A robot's ear pod has two screws and a loudspeaker behind it. A removable disc is to cover the screws and finish the pod.

Heights are from the floor of the pod's ring-shaped groove, radii from its axis.
- Post in the middle: radius 18.76, top at 4.9 mm.
- Four barbs on the post, each about 15° long, on spring arms of 9 N/mm. Their tips are at radius 19.24, between 2.9 and 3.3 mm.
- Pod rim around the groove: mouth radius 25, crest at 6.1 mm.
- Sound comes up through the post and through slots in the groove, from radius 21.2 outward; it must not be blocked.
- Pushed on by hand; taken off with a thin blade, without damage, whenever the head is opened.
- We need 10,000 a year, all alike.

The post supplies the spring, so the disc can be a plain stiff cup, moulded in ABS. It is 42 mm across, which keeps it inside the sound slots. Its face is a shallow dome of 200 mm radius whose edge comes level with the pod's rim.

The bore has a radius of 18.9 mm, with an undercut 0.36 mm deep behind its bead. Each barb must bend in by 0.34 mm to pass: 9 × 0.34 = 3 N per arm. A 30° lead-in makes it easy to fit, and a 45° flank behind lets it go again. I expect about 13 N to put it on and 22 N to take it off, to be tested. The 45° flank also lets the moulding strip from its core.

The rim ends 0.6 mm above the groove's floor. A straight blade can't get under it, because the pod's rim, 4 mm away, holds the blade at about 50°. Twenty-four notches in the skirt, 2.6 mm wide and 3 mm high, let out the sound from the post. They also take the blade: one up to 2.5 mm wide goes into a notch, rests on the pod's rim and lifts the disc by the notch's roof, 3.6 mm above the floor.

The part in FreeCAD (millimetres):

```python
"""Ear disc. Its face runs on from the pod's rim. Four spring arms of 9 N/mm hold it: about 13 N puts it on, and 22 N takes it off. Z points outward along the pod's axis; the groove's floor lies at z = 51.3."""

import math
import FreeCAD as App
import Part
from FreeCAD import Vector

SNAP = 0.36
EAR_R, EAR_TOP, EAR_DOME, EAR_FLOOR = 21, 58.6, 200, 51.3
EAR_SLOTS, EAR_SLOT = 24, (2.6, 3)  # wide, high
EAR_SPIGOT, EAR_SEAT = 18.9, 56.2


def turned(points):
    """A solid of revolution about Z through points (r, z); a point (r, z, "arc") lies on an arc between its neighbours."""
    at, edges = lambda p: Vector(p[0], 0, p[1]), []
    for a, b, c in zip(points, points[1:] + points[:1], points[2:] + points[:2]):
        if len(a) == 2:
            curve = Part.Arc(at(a), at(b), at(c)) if len(b) == 3 else Part.LineSegment(at(a), at(b))
            edges.append(curve.toShape())
    return Part.Face(Part.Wire(edges)).revolve(Vector(0, 0, 0), Vector(0, 0, 1), 360)


def ball_arc(radius, r0, r1):
    """Points for turned(): an arc of a ball about the origin, between two radii."""
    a, b = math.asin(r0 / radius), math.asin(r1 / radius)
    return [(radius * math.sin(t), radius * math.cos(t), *mark) for t, mark in ((a, ()), ((a + b) / 2, ("arc",)), (b, ()))]


def cap_bead(r, low, lip):
    """Points for turned(), up a cap's bore: 30 degrees to lead in, and 45 to let go and to strip from the core."""
    return [(r + 0.4, low), (r, low + 0.7), (r, lip), (r + SNAP, lip + SNAP), (r + SNAP, lip + 1.3)]


EAR_LOW, EAR_LIP = EAR_FLOOR + 0.6, EAR_FLOOR + 2.5  # the disc's rim; where the 45 degree flank begins


def ear_slots(r0, r1, low, high):
    slot = Part.makeBox(r1 - r0, EAR_SLOT[0], high - low, Vector(r0, -EAR_SLOT[0] / 2, low))
    return [slot.rotated(Vector(0, 0, 0), Vector(0, 0, 1), 360 * (k + 0.5) / EAR_SLOTS) for k in range(EAR_SLOTS)]


def ear_notches():
    return ear_slots(EAR_SPIGOT - 1, EAR_R + 1, EAR_FLOOR, EAR_LOW + EAR_SLOT[1])


dome = [(p[0], p[1] - EAR_DOME + EAR_TOP, *p[2:]) for p in ball_arc(EAR_DOME, 0, EAR_R - 1.6)]
edge = dome[-1][1]
ear = turned([*dome, (EAR_R - 0.53, edge - 0.53, "arc"), (EAR_R - 0.1, edge - 1.6), (EAR_R, EAR_LOW), *cap_bead(EAR_SPIGOT, EAR_LOW, EAR_LIP), (EAR_SPIGOT, EAR_SEAT), (0, EAR_SEAT)])
ear = ear.rotated(Vector(0, 0, 0), Vector(0, 0, 1), 180 / EAR_SLOTS)  # the seam runs into a notch, so no tooth is split
ear = ear.cut(ear_notches())

result = ear
Part.show(result)
```
